Grease has to stay round a pair of steering gears, and dust has to stay out. With the origin on the steering axis at the top of the lower plate, the motor plate's underside is at z 94, and both plates reach 128 mm to the front and the sides. The large gear turns about the axis with a tip radius of 123 mm. Its pinion stands at x −150 with a tip radius of 33 mm. Four 32 mm pillars join the plates at x −215, y ±70 and x −140, y ±106. The motor plate is lifted off with its pinion for service. No outside load acts on the enclosure. Volume: 20 a year.

Only a wall is missing, since the two plates already form floor and roof. A 2 mm S235 strip, laser-cut, rolled to shape and welded at one seam, makes it without a mould or press tool. The steel can be welded to the motor plate, so the wall lifts away with it and leaves the large gear open.

The strip follows the plates' edge at 128 mm. That leaves 3 mm over the large gear's teeth at the closest points. Toward the pinion it narrows and passes inside the pillars, 2.5 mm from the nearer pair, so their screws stay out of the grease.

It is 92 mm high in a space of 94 mm. The 2 mm left at the bottom takes a strip of foam tape. The seam is at the back, on the flat behind the pinion, where the ends are easy to line up. Zinc plating protects it.

CAD program (FreeCAD, mm):

```python
"""Gear case."""

import math

import FreeCAD as App
import Part
from FreeCAD import Vector


FLOOR_Z, FLOOR_T = 6, 4
FLOOR_TOP = FLOOR_Z + FLOOR_T
CORNER_T = 15
CORNER_R = 128
CORNER_NOSE_R = 120
BEAM = 150
BEAM_LOW = FLOOR_TOP + CORNER_T
BEAM_TOP = BEAM_LOW + BEAM
SHIM_T = 2
CORNER_CEILING = BEAM_TOP + SHIM_T
CORNER_TOP = CORNER_CEILING + CORNER_T
MODULE = 3
GEAR_TEETH = 80
PINION_TEETH = 20
PINION_X = -MODULE * (GEAR_TEETH + PINION_TEETH) / 2
PILLAR_L = 100
PILLAR_SEAT_DEPTH = 3
MOTOR_PLATE_Z = CORNER_TOP + PILLAR_L - 2 * PILLAR_SEAT_DEPTH
GEAR_CASE_T = 2
GEAR_CASE_BACK = -197
GEAR_CASE_GAP = 2


def shape(*corners):
    """A face through corners (x, y, radius)."""
    corners = list(corners)
    if sum(a[0] * b[1] - b[0] * a[1] for a, b in zip(corners, corners[1:] + corners[:1])) < 0:
        corners.reverse()
    points = [Vector(x, y, 0) for x, y, _ in corners]
    arcs = []
    for i, (x, y, radius) in enumerate(corners):
        point = points[i]
        back = (points[i - 1] - point).normalize()
        ahead = (points[(i + 1) % len(points)] - point).normalize()
        half_angle = back.getAngle(ahead) / 2
        inward = (back + ahead).normalize()
        reach = radius / math.tan(half_angle)
        start = point + back * reach
        middle = point + inward * (radius / math.sin(half_angle) - radius)
        end = point + ahead * reach
        arcs.append((start, middle, end))
    edges = []
    for i, (start, middle, end) in enumerate(arcs):
        edges.append(Part.Arc(start, middle, end).toShape())
        edges.append(Part.LineSegment(end, arcs[(i + 1) % len(arcs)][0]).toShape())
    return Part.Face(Part.Wire(edges))


def both_sides(half):
    """The corners of an outline that is symmetric about x, from those of one side."""
    return [*half, *[(c[0], -c[1], *c[2:]) for c in half[::-1]]]


CORNER_NOSE = (CORNER_R, CORNER_R, CORNER_NOSE_R)


def gear_band(width):
    """A band of this width round both gears, just inside the edge of the plates."""
    band = shape(*both_sides([(GEAR_CASE_BACK, 62, 26), (-40, CORNER_R, CORNER_NOSE_R), CORNER_NOSE]))
    return band.cut(band.makeOffset2D(-width)).Faces[0]


def make_gear_case():
    """Hangs under the motor plate and shuts the gears in with their grease. Here z = 0 is its lower edge, 2 mm above the lower plate."""
    height = MOTOR_PLATE_Z - CORNER_TOP - GEAR_CASE_GAP
    case = gear_band(GEAR_CASE_T).extrude(Vector(0, 0, height))
    seam = Part.makeBox(PINION_X - GEAR_CASE_BACK, 0.2, height, Vector(GEAR_CASE_BACK, -0.1, 0))
    return case.cut(seam)  # the seam, which is welded shut


result = make_gear_case()
Part.show(result)
```
